- Plain bearing at one end of the idler wheel's hub in a crawler track; the wheel turns on a standing shaft.
- Datum: the wheel's middle plane, measured outward.
- Hub: a 70 mm bore that ends at a flat floor at 68 mm.
- Shaft: 60 mm less 0.06 mm for running play, hardened and ground.
- Slide block: a flat nose, 80 mm in diameter and with a 1 mm chamfer round the shaft, faces the bush at 82 mm. The wheel's total end play is 0.5 mm, shared by both ends.
- A face seal ring with an 83 mm bore surrounds the gap between hub and block.
- Load: 100 kN radially at the recoil stop, 32 kN of side thrust in a hard turn, at about 31 rpm.
- Runs in oil that is never changed.
- 400 a year.

Slow turning under a high load, in oil, on a hardened shaft suits phosphor bronze. The bush is turned from tube.

It reaches from 10 to 81.75 mm. The wall is 5 mm. It is pressed into the hub with 0.1 mm of interference, and its bore is made 0.1 mm large because the press closes it to about 60 mm, which leaves the shaft 0.06 mm of play. The flange stands outside the hub's bore, so there the bush's bore stays large and carries little until the rest has worn in. The load rests on the 58 mm in the hub: 100,000 / (60 × 58) = 29 MPa.

A flange, 80 mm across, fills the space from the hub's floor to the block's nose and takes the side thrust at about 17 MPa. The thrust pushes it on to its seat, so the press fit need not hold it. It clears the seal ring by 1.5 mm.

One groove, 4 mm wide and 1 mm deep, brings oil along the journal. Another, 1 mm deep, crosses the flange's face.

The model, in FreeCAD:

```python
"""Idler bush."""

import FreeCAD as App
import Part
from FreeCAD import Vector

LEAD = 1  # lead-in chamfer of bores and shaft ends
HUB_HALF = 80
IDLER_AXLE = dict(d=60, hub_bore=70, bush_end=10, thrust_d=80)  # in reverse it takes twice the chain's pull
BUSH_PRESS = 0.1
BUSH_GROOVE_W = 4
BUSH_GROOVE_DEPTH = 1
END_PLAY = 0.5
FACE_SEAL_DEPTH = 12
SEAL_GAP = 2
COLLAR_IN = HUB_HALF + SEAL_GAP


def turned(profile):
    """The body that a profile of (radius, z) sweeps about Z."""
    points = [Vector(r, 0, z) for r, z in profile]
    face = Part.Face(Part.makePolygon(points + points[:1]))
    return face.revolve(Vector(0, 0, 0), Vector(0, 0, 1), 360)


def rod(d, at, along, length):
    return Part.makeCylinder(d / 2, length, Vector(*at), Vector(*along))


SEAL_FLOOR = HUB_HALF - FACE_SEAL_DEPTH
BUSH_TOP = COLLAR_IN - END_PLAY / 2


def bush_radii(axle):
    """Bore and seat before fitting: pressed in with retaining compound, the bore closes to the axle's nominal size within the hub."""
    return (axle["d"] + BUSH_PRESS) / 2, (axle["hub_bore"] + BUSH_PRESS) / 2


axle = IDLER_AXLE

(bore, seat), flange, end = bush_radii(axle), axle["thrust_d"] / 2, axle["bush_end"]
bush = turned([(bore + LEAD / 2, end), (seat - LEAD / 2, end), (seat, end + LEAD), (seat, SEAL_FLOOR), (flange, SEAL_FLOOR),
               (flange, BUSH_TOP), (bore, BUSH_TOP), (bore, end + LEAD / 2)])
bush = bush.cut(Part.makeBox(bore + BUSH_GROOVE_DEPTH, BUSH_GROOVE_W, BUSH_TOP, Vector(0, -BUSH_GROOVE_W / 2, 0)))  # the oil's way along the journal
bush = bush.cut(rod(2 * BUSH_GROOVE_W, (-axle["d"], 0, BUSH_TOP + BUSH_GROOVE_W - BUSH_GROOVE_DEPTH), (1, 0, 0), 2 * axle["d"]))  # and across the flange

result = bush
Part.show(result)
```
